This is the cover of a drone's motor pod. The origin is the rotor's axis at the height of the seam, z up.

Below the seam lies the pod's lower half, already settled: a ball of 54.5 mm radius with a 2 mm wall, running through a 10 mm blend into a 38 mm neck. Along the inner half of its wall stands a tongue, 1 mm wide and 1.5 high. The neck meets an arm tube, 38 mm outside and 36 inside, 60 mm from the rotor's axis, and both halves enter the tube together.

The motor, 86 mm in diameter, turns in the pod, and its rim stands up to z = 31. It must lift out upward for repair. The blades sweep as low as z = 33. Thrust bends the pod with 3.6 N m at the tube's end, shared by both halves. Sun, rain and rough handling are normal. We need 1,200 a year.

The cover closes the pod and makes the neck a full tube, which is far stiffer than an open half. So it gets the same 2 mm wall as its partner, in injection-moulded PA6-GF30; 1,200 a year justify the mould.

The outside carries on the ball and the neck. I cut the ball flat at z = 23, 10 mm under the blades, and round the edge by 5 mm. A mouth of 89 mm leaves 1.5 mm round the turning motor, which can be lifted straight out.

Along the seam a rebate, 1.1 mm wide and 1.6 high, takes the tongue with 0.1 mm to spare for adhesive. The lip outside it is 0.9 mm thick and hides the joint. At the neck, a half-round lap of 35.6 mm diameter reaches 22 mm into the tube, with 0.2 mm all round for the bond. There are no undercuts, so the mould opens straight up and down.

The model, in FreeCAD:

```python
"""Upper arm shell. Here x runs out along the arm from the drone's centre, so the rotor's axis stands at x = 750; the seam is at z = 0."""

import math
import FreeCAD as App
import Part
from FreeCAD import Vector

ROTOR_R = 750
GLUE = 0.2  # bond line
BOND_L = 22
POD_WALL = 2
ARM_THIN_D, ARM_TUBE_WALL = 38, 1
POD_NECK = 690
THIN_LAP_D = ARM_THIN_D - 2 * ARM_TUBE_WALL - 2 * GLUE
POD_R, POD_BLEND, POD_TOP = 54.5, 10, 23
POD_SHOULDER, POD_MOUTH_R = 5, 44.5
TONGUE_W, TONGUE_H = 1, 1.5
X, Y, Z = Vector(1, 0, 0), Vector(0, 1, 0), Vector(0, 0, 1)


def polar(radius, angle, centre=(0, 0)):
    return Vector(centre[0] + radius * math.cos(math.radians(angle)), centre[1] + radius * math.sin(math.radians(angle)), 0)


POD_ROOT = POD_NECK - BOND_L
POD_MEET = math.degrees(math.asin((ARM_THIN_D / 2 + POD_BLEND) / (POD_R + POD_BLEND)))  # where the neck's blend runs into the ball


def pod_side(wall, root):
    """The edges of the lap, the neck and the blend, from the axis out to the ball."""
    lap, neck = THIN_LAP_D / 2 - wall, ARM_THIN_D / 2 - wall
    centre = polar(POD_R + POD_BLEND, 180 - POD_MEET, (ROTOR_R, 0))
    blend = Part.makeCircle(POD_BLEND + wall, centre, Z, -90, -POD_MEET)
    line = Part.makePolygon([
        Vector(root, 0, 0),
        Vector(root, lap, 0),
        Vector(POD_NECK + wall, lap, 0),
        Vector(POD_NECK + wall, neck, 0),
        Vector(centre.x, neck, 0),
    ])
    return line.Edges + [blend]


def pod_outline(wall, root):
    """Half of the pod's plan, smaller by wall: the lap in the thin tube, the blend and the ball."""
    ball = Part.makeCircle(POD_R - wall, Vector(ROTOR_R, 0, 0), Z, 0, 180 - POD_MEET)
    axis = Part.makeLine(Vector(ROTOR_R + POD_R - wall, 0, 0), Vector(root, 0, 0))
    return Part.Face(Part.Wire(pod_side(wall, root) + [ball, axis]))


def pod_dome(wall, root=POD_ROOT):
    """The upper half of the pod as a solid, smaller all round by wall."""
    top = POD_TOP - wall
    dome = pod_outline(wall, root).revolve(Vector(0, 0, 0), X, 180)
    dome = dome.cut(Part.makeCylinder(POD_R + 1, 50, Vector(ROTOR_R, 0, top))).removeSplitter()
    edges = [e for e in dome.Edges if not e.Degenerated]  # the ball's pole has no curve
    rim = [e for e in edges if isinstance(e.Curve, Part.Circle) and abs(e.Curve.Center.z - top) < 0.01]
    return dome.makeFillet(POD_SHOULDER - wall, rim)


def pod_slab(wall, height, root=POD_ROOT):
    """The pod's plan, smaller by wall, standing on the seam."""
    side = pod_side(wall, root)
    ball = Part.makeCircle(POD_R - wall, Vector(ROTOR_R, 0, 0), Z, POD_MEET - 180, 180 - POD_MEET)
    other_side = [e.mirror(Vector(0, 0, 0), Y) for e in reversed(side)]
    return Part.Face(Part.Wire(side + [ball] + other_side)).extrude(Vector(0, 0, height))


def pod_rebate():
    return pod_slab(POD_WALL - TONGUE_W - 0.1, TONGUE_H + 0.1)


def pod_mouth():
    return Part.makeCylinder(POD_MOUTH_R, 2 * POD_WALL, Vector(ROTOR_R, 0, POD_TOP - 2 * POD_WALL))


shell = pod_dome(0)
for room in (pod_dome(POD_WALL, POD_ROOT - 1), pod_rebate(), pod_mouth()):
    shell = shell.cut(room)

result = shell
Part.show(result)
```
